Across a roller conveyor, the webs of two side rails stand 1480 mm apart and must be tied together below the rollers. The left rail has no leg beneath it: its load, up to 8.6 kN, has to pass through the tie's end to a 50 mm square leg whose axis is 30 mm inside the web. Heights count from the top of the leg, on which the tie rests. The rollers are 89 mm across, with their axes at 70.5 mm; the nearest axis lies 37 mm behind the tie's centre line. Chains join each roller to the next, 119 mm on; 46 mm inside the left web, a chain's lower run crosses two of the three ties, its underside 30 mm above the leg's top. Three ties a conveyor make 360 a year.

Only 26 mm lie between the leg's top and the rollers' undersides, so the tie must be low and wide. I choose S235 tube 40 x 25 x 2.5, laid flat, sawn to 1480 mm and welded to both webs and to the leg.

Directly under a roller it would clear by just 1 mm. With the axis 37 mm behind its centre line, its rounded corner stays 5.7 mm away. The chain comes nearer: its lower run passes 5 mm above the tube, and 0.6 mm of slack in that run lets it sag as far, so on a bare tie a slightly worn chain would rub on the steel. The two ties that it crosses therefore get a self-adhesive polyethylene slide strip, 40 x 30 x 3 mm, stuck on top after painting: 40 mm along the tie, with its middle 46 mm from the left web, and 30 mm across, which is the flat between the tube's rounded corners. The strip's top lies at 28 mm, 2 mm under the run, so a sagging chain slides on plastic, with little more than its own weight. The strip wears, and is renewed with the chain. It is a bought piece of its own; the model below is the bare tube, as it is welded in. At the left end, 8.6 kN over 30 mm gives 0.26 kN m. Divided by a little over 2 cm³, that is about 120 MPa, and less in truth, since the leg's near wall supports the tie sooner. The rest of its length only keeps the rails parallel, so it has no holes or stiffeners.

The part in build123d (millimetres):

```python
"""Top tie. It runs along z from the left web, with y up; the origin lies on its axis, 12.5 above the leg's top.

The two ties under a chain get a bought slide strip, 40 x 30 x 3, stuck on top at z = 46 after painting.
"""

from collections import defaultdict
from build123d import *

UP = (0, 0, 1)
WEB_LEFT, WEB_RIGHT = -770, 710  # inner faces of the side rails
TOP_TIE = (40, 25, 2.5)


def break_edges(piece, size):
    """Breaks the cut edges of the sheet or tube that is being built, all but those of its small holes. With size 0 it stays as it is cut."""
    if size:
        normals = defaultdict(list)
        for face in piece.faces():
            for edge in face.edges():
                normals[edge].append(face.normal_at(edge @ 0.5))
        sharp = [edge for edge, beside in normals.items() if beside[0].dot(beside[-1]) < 0.5]
        chamfer([edge for edge in sharp if edge.length > (120 if edge.is_closed else 15)], size)


def box_section(size, plane=Plane.XY):
    """A cold-formed hollow section: width, height, wall."""
    w, h, wall = size
    with BuildSketch(plane) as sketch:
        RectangleRounded(w, h, 2 * wall)
        RectangleRounded(w - 2 * wall, h - 2 * wall, wall, mode=Mode.SUBTRACT)
    return sketch.sketch


size = TOP_TIE
length = WEB_RIGHT - WEB_LEFT
edge = 0

with BuildPart() as tube:
    extrude(box_section(size), length, dir=UP)
    break_edges(tube, edge)

result = tube.part
```
